- Design the round pan in which a flat cable ribbon winds and unwinds like a clock spring while a wafer robot's column turns through 340°. The pan turns with the column.
- Datum: the turning axis, and the tops of three M4 posts on a 64 mm circle at 0°, 120° and 240°, on which the pan stands.
- Ribbon: 4 mm thick, 24 mm wide, standing on edge. It needs as much radial room as possible.
- A hub stands still in the middle. Its 44 mm boss passes down through the pan and a 48 mm collar slides on the pan's floor. Its 76 mm drum starts 0.5 mm above that floor.
- The ribbon's outer end is held by a clamp with M3 threads at radius 66.7 mm, at 30° and 42°, screwed on from below. A flat lid lies on top.
- Room: a cast bore of 154 mm.
- Dry running in a clean room, up to 270°/s. Loads are only the ribbon's push and light parts' weight.
- 300 a year.

Hub and ribbon slide on this pan without grease in a clean room, so it is acetal. It is turned outside while solid, then held at its floor and bored out, because the finished wall is thin.

The outside is 151 mm, which leaves 1.5 mm to the rough cast bore all round. A 2 mm wall then gives the ribbon a 147 mm bore, or 35.5 mm between hub and wall. The room is 25 mm deep, 1 mm more than the ribbon's width.

The floor is 4 mm thick. Its 44.5 mm hole guides the hub's boss with 0.25 mm of play a side. The hub's drum passes only 0.5 mm over the three post screws, so their holes are countersunk; the M4 cones take 2.5 mm of the floor. The clamp's two M3 holes are countersunk from below. The bottom edge has a 2 mm chamfer.

The part in build123d (millimetres):

```python
"""Wrap pan. The top of its floor lies on z = 0."""

import math
from build123d import *

UP = (0, 0, 1)
DOWN = (0, 0, -1)
STANDING = (Align.CENTER, Align.CENTER, Align.MIN)


def swung(x, y, angle):
    c, s = math.cos(math.radians(angle)), math.sin(math.radians(angle))
    return x * c - y * s, x * s + y * c


def bolt_circle(d, count, start=0):
    return [swung(d / 2, 0, start + 360 * k / count) for k in range(count)]


def level(points, z):
    return [(x, y, z) for x, y in points]


CLEAR = {2.5: 2.9, 3: 3.4, 4: 4.5, 5: 5.5, 6: 6.6}
COUNTERSINK = 2.24  # ISO 10642 head, in thread diameters
PAN_POSTS = bolt_circle(64, 3)
PAN_R = 75.5
PAN_WALL = 2
PAN_FLOOR = 4
PAN_ROOM = 25
PAN_PLAY = 0.5
REEL_BOSS = 44
RIBBON_T = 4
RIBBON_GRIP = 0.2
RIBBON_END = 45
RIBBON_R = PAN_R - PAN_WALL - RIBBON_T / 2
SHOE_T = 6
SHOE_ARC = 18
SHOE_R = RIBBON_R + RIBBON_GRIP - (RIBBON_T + SHOE_T) / 2
SHOE_SCREWS = [swung(SHOE_R, 0, RIBBON_END - back) for back in (3, SHOE_ARC - 3)]


def drill(d, depth, mouths, way=DOWN):
    with Locations(*[Plane(mouth, z_dir=way) for mouth in mouths]):
        Cylinder(d / 2, depth, align=STANDING, mode=Mode.SUBTRACT)


def countersink(m, depth, mouths, way=DOWN):
    drill(CLEAR[m], depth, mouths, way)
    with Locations(*[Plane(mouth, z_dir=way) for mouth in mouths]):
        Cone(COUNTERSINK * m / 2, m / 2, (COUNTERSINK - 1) * m / 2, align=STANDING, mode=Mode.SUBTRACT)


def layer(sketch, z0, z1, mode=Mode.ADD):
    extrude(Pos(0, 0, z0) * sketch, amount=z1 - z0, dir=UP, mode=mode)


def rim_edges(part, *ends):
    """The outlines of the lowest (0) and highest (-1) face."""
    faces = part.faces().filter_by(Plane.XY).sort_by(Axis.Z)
    return [edge for end in ends for edge in faces[end].outer_wire().edges()]


def disc(r, *centres):
    with BuildSketch() as sketch:
        with Locations(*centres or [(0, 0)]):
            Circle(r)
    return sketch.sketch


with BuildPart() as part:
    layer(disc(PAN_R), -PAN_FLOOR, PAN_ROOM)
    chamfer(rim_edges(part, 0), PAN_WALL)
    drill(2 * (PAN_R - PAN_WALL), PAN_ROOM, [(0, 0, PAN_ROOM)])
    Hole((REEL_BOSS + PAN_PLAY) / 2)
    countersink(4, PAN_FLOOR, level(PAN_POSTS, 0))
    countersink(3, PAN_FLOOR, level(SHOE_SCREWS, -PAN_FLOOR), UP)

result = part.part
```
